- Keeps five O-rings in an air socket while a plug's ports slide in and out.
- Datum: the row of port axes. The rings, 4 x 1.5 mm, lie in open 6.6 mm glands at 9 mm pitch.
- The ports are 4.25 mm across and may arrive about 0.3 mm off centre.
- Between the glands' face and the plug's nose there are 1.7 mm.
- The trough here is 45.3 mm wide, with its floor 4.75 mm below the axes and 4.15 mm lower corners. A slot 34.3 x 1.7 mm runs through its 1.6 mm floor.
- A cover lies 11.2 mm above the axes. Its four rails, at 11 and 19 mm either side of the middle, reach down to 9.75 mm and end at the nose plane.
- A switch lever needs the middle 16.4 mm free from 5.2 mm upward.
- Air at 170 kPa pushes the rings toward the plug. 20,000 a year.

At 170 kPa each ring presses on the plate with 20 mm2 x 0.17 MPa = 3.4 N, 17 N in all, and a withdrawn plug drags the rings the same way. So both long edges need a hold. Below, a tab 34 mm wide drops into the floor slot. Above, the plate reaches 11.1 mm over the axes and stands behind the cover's rails. The plate itself is neither screwed nor glued. To change a ring, take off the cover and then the switch, which stands in the plate's notch; the plate then lifts out.

It is 1.6 mm thick, which leaves 0.1 mm in the gap. The holes are 4.55 mm on the ring side, small enough to cover the cord, and open to 5.45 mm toward the plug, so an off-centre port is led in before it meets the rubber.

Acetal slides well against the nylon or metal of a port and moulds flat at this thickness. A 16.4 mm notch from 5 mm upward clears the switch lever.

The part in FreeCAD (millimetres):

```python
"""Seal plate, drawn lying flat: the origin is on the middle port's axis, y points up to the cover, and z from the rings to the plug."""

import math

import FreeCAD as App
import Part
from FreeCAD import Vector

DRAFT = 1
DIGITS = {  # one air channel for each; only their number counts here
    "little": ("Little finger", (-84.5, -23.5, 134.5), (-9, -17.5, 3.5), (-21, -12)),
    "ring": ("Finger", (-68, -33, 148.5), (-21, -14.5, 2.5), (9, 0)),
    "middle": ("Finger", (-38, -39.5, 156.5), (-2, -5, 2.5), (11, 0)),
    "index": ("Finger", (-5.5, -34, 151.5), (11, -1.5, 3), (-8, 0)),
    "thumb": ("Thumb", (60, 0.5, 115), (94, 13, -6), (-50, -4)),
}
PORT_PITCH = 9
PLUG_W = 45
PLUG_LOW = 4.6
PLUG_CURVE = 4
PORT_D = 4.25
SEAL_T = 1.6
SEAL_TAB = 34
SOCKET_WALL = 1.6
SOCKET_PLAY = 0.15
SOCKET_TOP = 11.2
LATCH_W = 14
LATCH_SLIT = 1.2
MICRO_Z = 5.2

Z = Vector(0, 0, 1)
GROW = SOCKET_PLAY - 0.1
SIDE = PLUG_W / 2 + GROW
LOW = -PLUG_LOW - GROW
TOP = SOCKET_TOP - 0.1
CURVE = PLUG_CURVE + GROW
TAB = SEAL_TAB / 2
TAB_END = -PLUG_LOW - SOCKET_WALL
NOTCH = LATCH_W / 2 + LATCH_SLIT
NOTCH_END = MICRO_Z - 0.2


def lanes(pitch):
    """The places of the five air channels, side by side about the middle one."""
    return [pitch * (k - 2) for k in range(len(DIGITS))]


def straight_sides(inset, z):
    """The ends of the outline's straight sides at height z, moved inwards by inset."""
    right = [
        ((NOTCH + inset, NOTCH_END), (NOTCH + inset, TOP - inset)),
        ((NOTCH + inset, TOP - inset), (SIDE - inset, TOP - inset)),
        ((SIDE - inset, TOP - inset), (SIDE - inset, LOW + CURVE)),
        ((SIDE - CURVE, LOW + inset), (TAB, LOW + inset)),
        ((TAB - inset, LOW), (TAB - inset, TAB_END + inset)),
    ]
    left = [((-a[0], a[1]), (-b[0], b[1])) for a, b in right]
    across = [
        ((-NOTCH, NOTCH_END - inset), (NOTCH, NOTCH_END - inset)),
        ((-TAB + inset, TAB_END + inset), (TAB - inset, TAB_END + inset)),
    ]
    return [(Vector(a[0], a[1], z), Vector(b[0], b[1], z)) for a, b in right + left + across]


shrink = SEAL_T * math.tan(math.radians(DRAFT))

# quarter rounds: centre, start angle, radius at the bottom and at the top
rounds = [
    (Vector(SIDE - CURVE, LOW + CURVE, 0), 270, CURVE, CURVE - shrink),
    (Vector(-SIDE + CURVE, LOW + CURVE, 0), 180, CURVE, CURVE - shrink),
    # the draft opens the inner corners from a point
    (Vector(NOTCH, NOTCH_END, 0), 270, 0, shrink),
    (Vector(-NOTCH, NOTCH_END, 0), 180, 0, shrink),
    (Vector(TAB, LOW, 0), 90, 0, shrink),
    (Vector(-TAB, LOW, 0), 0, 0, shrink),
]

bottom_sides = straight_sides(0, 0)
top_sides = straight_sides(shrink, SEAL_T)
faces = []
for (a, b), (c, d) in zip(bottom_sides, top_sides):
    faces.append(Part.Face(Part.makePolygon([a, b, d, c, a])))

bottom_edges = [Part.makeLine(a, b) for a, b in bottom_sides]
top_edges = [Part.makeLine(a, b) for a, b in top_sides]
for centre, start, r_bottom, r_top in rounds:
    cone = Part.makeCone(r_bottom, r_top, SEAL_T, centre, Z, 90).rotated(centre, Z, start)
    faces += [f for f in cone.Faces if isinstance(f.Surface, Part.Cone)]
    if r_bottom > 0:
        bottom_edges.append(Part.makeCircle(r_bottom, centre, Z, start, start + 90))
    top_edges.append(Part.makeCircle(r_top, centre + Z * SEAL_T, Z, start, start + 90))

for edges in (bottom_edges, top_edges):
    faces.append(Part.Face(Part.Wire(Part.sortEdges(edges)[0])))

plate = Part.makeSolid(Part.Shell(faces))
for x in lanes(PORT_PITCH):
    # lead-ins for the ports
    plate = plate.cut(Part.makeCone(PORT_D / 2 + 0.15, PORT_D / 2 + 0.6, SEAL_T, Vector(x, 0, 0)))

result = plate
Part.show(result)
```
